One side of a drone's 46 g camera head turns on this pivot from 90° down to 30° up, and the camera cable passes through its middle. Measured outward from the head's side face, the head has a 4.5 mm seat 2.8 deep, chamfered at 45° to 5.1 mm at its mouth, with a 3.4 mm cable passage behind it, and the inner ring of a 5 x 8 x 2.5 bearing, 6 mm across, lies at 1.1 to 3.6 in a fixed leg. The pivot goes in from outside when head and bearing are already in place, then the cable's plug is threaded through, and a slit silicone seal, 3.8 across and 7 long, must close on the 1.5 mm cable; the load is at most 0.9 N, rain reaches the place, and the yearly need is 600.

Because it enters from outside, the pivot gets smaller toward the head: first a neck of 4.47 mm for the seat, then a journal of 4.97 mm for the bearing, then a head. Both fits leave 0.03 mm for retaining compound, so nothing is pressed through the bearing's balls.

The bore is 3.4 mm, the same as the passage behind it, so the plug meets no step. It squeezes the 3.8 mm seal shut on the cable. At 7 mm the pivot is as long as the seal. The thinnest wall, at the neck, is 0.53 mm; 0.9 N at a lever of 2.4 mm hardly loads it.

The outer head is 5.9 mm across and 0.7 thick. It rests on the inner ring alone and sets the depth, with 0.1 mm left at the bottom of the seat and 0.065 mm between the journal's shoulder and the seat's chamfer.

It is turned and drilled from stainless 303 bar, which machines cleanly at this size and needs no coating in the rain.

The part in FreeCAD (millimetres):

```python
"""Trunnion. z runs outward along its axis; the camera head's side face lies at z = 19.5."""

import FreeCAD as App
import Part
from FreeCAD import Vector

BOND = 0.03
YOKE_RIGHT = (20.2, 23.4)
HEAD_RIGHT = 19.5
IDLE_BEARING = (5, 8, 2.5)

TRUNNION_SEAT = 2.8
TRUNNION_NECK = 4.5
TRUNNION_BORE = 3.4
IDLE_X = YOKE_RIGHT[1] - IDLE_BEARING[2] - 0.3

r, neck = (IDLE_BEARING[0] - BOND) / 2, (TRUNNION_NECK - BOND) / 2
start, end = HEAD_RIGHT - TRUNNION_SEAT + 0.1, IDLE_X + IDLE_BEARING[2]

trunnion = Part.makeCone(neck - 0.2, neck, 0.2, Vector(0, 0, start)).multiFuse([
    Part.makeCylinder(neck, HEAD_RIGHT - start - 0.2, Vector(0, 0, start + 0.2)),
    Part.makeCylinder(r, end - HEAD_RIGHT, Vector(0, 0, HEAD_RIGHT)),
    Part.makeCylinder(r + 0.45, 0.7, Vector(0, 0, end)),
])
bore = Part.makeCylinder(TRUNNION_BORE / 2, end - start + 2.7, Vector(0, 0, start - 1))
trunnion = trunnion.cut(bore).removeSplitter()

result = trunnion
Part.show(result)
```
